- One half of a toy robot's glowing hand. A matching half, glued on, closes it, and a 3 mm LED inside lights it.
- The pair of halves must serve both the left and the right arm.
- Datum: the centre of the wrist, on the plane between the halves; "in" means up into the arm. For this half, in mm:
- The arm's wrist opening is 6.6 wide and 4.9 deep from the plane. Behind it, from 1.95 to 3.7 in, a slot 8.2 wide and 5.9 deep holds the hand.
- The LED has a 3.8 flange, 1 thick, with its back 0.4 in, and shines toward the fingers. Two thin leads go back into the arm.
- The hand grips nothing. It is the outermost part of the toy, so it meets furniture and floor first.
- A twist of 0.34 N m must not turn it in the arm.
- 600,000 a year.

The hand has to be clear and yet survive falls, and polycarbonate does both. It is injection moulded in transparent blue.

At the wrist it has a rectangular neck, 6.4 mm wide and 4.8 mm deep in this half, and a flange 8 mm wide and 1.4 mm thick that the arm closes round. A round neck would turn. On this one a twist of 0.34 N m over the full 9.6 mm comes to 35 N at the corners.

The neck also holds the lamp. A half-round cradle fits its body, a wider one its flange, and a shallow channel lets the leads out.

Palm and outer finger are hollow with walls of about 1.3 mm, so the light spreads through them. The thinner middle finger and the thumb stand at different depths, which makes the fingers read as separate without deep gaps in the tool. The wrist is symmetrical about the parting plane, so turned over, this half becomes the other face of the opposite hand.

The model, in FreeCAD:

```python
"""Hand shell."""

import FreeCAD as App
import Part
from FreeCAD import Vector
from math import cos, radians, sin, tan

FORE = 1
LIMB_WALL = 1.7
RIB_DRAFT = 0.6
WRIST_NECK, WRIST_FLANGE = (3.2, 4.8), (4.0, 5.8)  # half width and half depth
HAND_WALL, HAND_LAMP_Y = 1.3, 0.4
PALM = ([(-5.6, -0.2, 0.6), (-7.6, -5.5, 2), (-3.6, -10, 1), (5.6, -13.4, 1), (7.2, -11.6, 0.8), (7.2, -5.4, 5), (5, -0.2, 0.6)],
        [(-3.4, -1.8, 0.6), (-4.6, -5, 1.5), (-2.2, -7.6, 0.8), (4, -10, 0.8), (5.2, -9.2, 0.6), (5.2, -5.4, 3), (3.4, -1.8, 0.6)], 9.6)
HAND_PLATE = ([(3, -0.3, 0.5), (4, -12.3, 0.6), (8.4, -11.9, 0.8), (8.6, -5.4, 9), (6, -0.3, 0.6)], 7)
MIDDLE_FINGER = ([(0.6, -8.6, 0.6), (-0.4, -12.4, 1), (-7.6, -18.4, 1), (-5.9, -21.7, 1.4), (-3, -21.8, 1.4), (5.4, -16.6, 1.6), (7, -9.6, 0.6)], 3)
OUTER_FINGER = ([(-0.6, -6.6, 0.6), (-1, -11.8, 1), (-7, -16.6, 1.2), (-4.2, -20.2, 1.4), (4, -15.4, 1.6), (5.4, -7.6, 0.6)], 8.6)
THUMB = ([(-6, -4, 0.6), (-10, -10.8, 1.3), (-6.7, -12.6, 1.3), (-2.2, -7.2, 0.6)], 4.4)


def oblong(x0, x1, y0, y1):
    return [(x0, y0, 0), (x1, y0, 0), (x1, y1, 0), (x0, y1, 0)]


def inset(corners, by):
    """An anticlockwise outline of corners (x, y, radius) with every edge moved inward."""
    moved = []
    for before, (x, y, r), after in zip(corners[-1:] + corners[:-1], corners, corners[1:] + corners[:1]):
        a = Vector(x - before[0], y - before[1], 0).normalize()
        b = Vector(after[0] - x, after[1] - y, 0).normalize()
        step = Vector(-a.y - b.y, a.x + b.x, 0) * (by / (1 + a.dot(b)))
        moved.append((x + step.x, y + step.y, r and max(r - by * (1 if a.cross(b).z > 0 else -1), 0.3)))
    return moved


def rounded_wire(corners):
    """A closed wire of lines and arcs round corners (x, y, z, radius) that lie in one plane."""
    points, count = [Vector(*c[:3]) for c in corners], len(corners)
    sides = [points[(k + 1) % count] - points[k] for k in range(count)]
    along = [Vector(s).normalize() for s in sides]
    turns = [sides[k - 1].getAngle(sides[k]) for k in range(count)]
    wanted = [c[3] * tan(turn / 2) for c, turn in zip(corners, turns)]
    room = [min(1, 0.94 * sides[k].Length / (wanted[k] + wanted[(k + 1) % count] + 1e-9)) for k in range(count)]
    backs = [wanted[k] * min(room[k - 1], room[k]) for k in range(count)]
    ends = [(p - along[k - 1] * backs[k], p + along[k] * backs[k]) for k, p in enumerate(points)]
    edges = []
    for k, (start, end) in enumerate(ends):
        if backs[k]:
            chord = (start + end) * 0.5
            middle = chord + (points[k] - chord) * (tan(turns[k] / 4) / tan(turns[k] / 2))
            edges.append(Part.Arc(start, middle, end).toShape())
        edges.append(Part.LineSegment(end, ends[(k + 1) % count][0]).toShape())
    return Part.Wire(edges)


def outline(corners, z=0):
    return rounded_wire([(x, y, z, r) for x, y, r in corners])


def slab(corners, z0, z1, draft=RIB_DRAFT):
    """A prism with its outline at z0, drafted toward z1; a negative draft widens it."""
    far = inset(corners, abs(z1 - z0) * tan(radians(draft)))
    return Part.makeLoft([outline(corners, z0), outline(far, z1)], True, True)


def brick(x0, x1, y0, y1, z0, z1):
    return slab(oblong(x0, x1, y0, y1), z0, z1)


def oval(axes, y0, y1, side):
    """Half an upright elliptical prism, its ends drafted."""
    y = y0 - 1
    # the ellipse starts at its far end, so the seam stays out of the half that is kept
    ellipse = Part.Ellipse(Vector(0, y, -side * axes[1]), Vector(axes[0], y, 0), Vector(0, y, 0))
    section = Part.Face(Part.Wire([ellipse.toShape()]))
    prism = section.extrude(Vector(0, y1 - y0 + 2, 0))
    return prism.common(brick(-axes[0] - 1, axes[0] + 1, y0, y1, 0, side * (axes[1] + 1)))


def pillow(rim, face, depth, wall=0, side=FORE):
    """Half a cushion: the outline rim on the parting, rounding over to the flat face at depth. With wall, the room inside it."""
    rim, face, last = inset(rim, wall), inset(face, 0.45 * wall), radians(84)
    sections = []
    for angle in (last * k / 5 for k in range(6)):
        rise = sin(angle) / sin(last)
        blend = 0.2 * rise + 0.8 * (1 - cos(angle)) / (1 - cos(last))
        corners = [[a + (b - a) * blend for a, b in zip(p, q)] for p, q in zip(rim, face)]
        sections.append(outline(corners, side * rise * (depth - wall)))
    return Part.makeLoft(sections, True, False, False, 8)


def hand_room(side):
    """The hollow of palm and fingers, and the lamp's cradle in the wrist."""
    fingers = slab(inset(OUTER_FINGER[0], HAND_WALL), 0, side * (OUTER_FINGER[1] - HAND_WALL - 0.3), 2)
    cradle = [oval((1.55, 1.56), -3, HAND_LAMP_Y - 1, side),
              oval((1.95, 1.96), HAND_LAMP_Y - 1.05, HAND_LAMP_Y + 0.05, side),
              brick(-1.7, 1.7, HAND_LAMP_Y, 5, 0, side * 0.8)]
    return [pillow(*PALM, HAND_WALL, side), fingers, *cradle]


side = FORE

part = pillow(*PALM, 0, side)
for corners, depth in (HAND_PLATE, MIDDLE_FINGER, OUTER_FINGER, THUMB):
    part = part.fuse(pillow(corners, inset(corners, 0.7), depth, 0, side))
part = part.fuse([brick(-w, w, y0, y1, 0, side * d)
                  for (w, d), y0, y1 in ((WRIST_NECK, -1.2, 3), (WRIST_FLANGE, LIMB_WALL + 0.35, LIMB_WALL + 1.75))])

# joining a plate under the parting and cutting it off again leaves the parting as one flat face
plate = Part.makeBox(30, 40, 1, Vector(-15, -30, -1))
part = part.fuse(plate).cut(plate)

part = part.cut(hand_room(side))

result = part
Part.show(result)
```
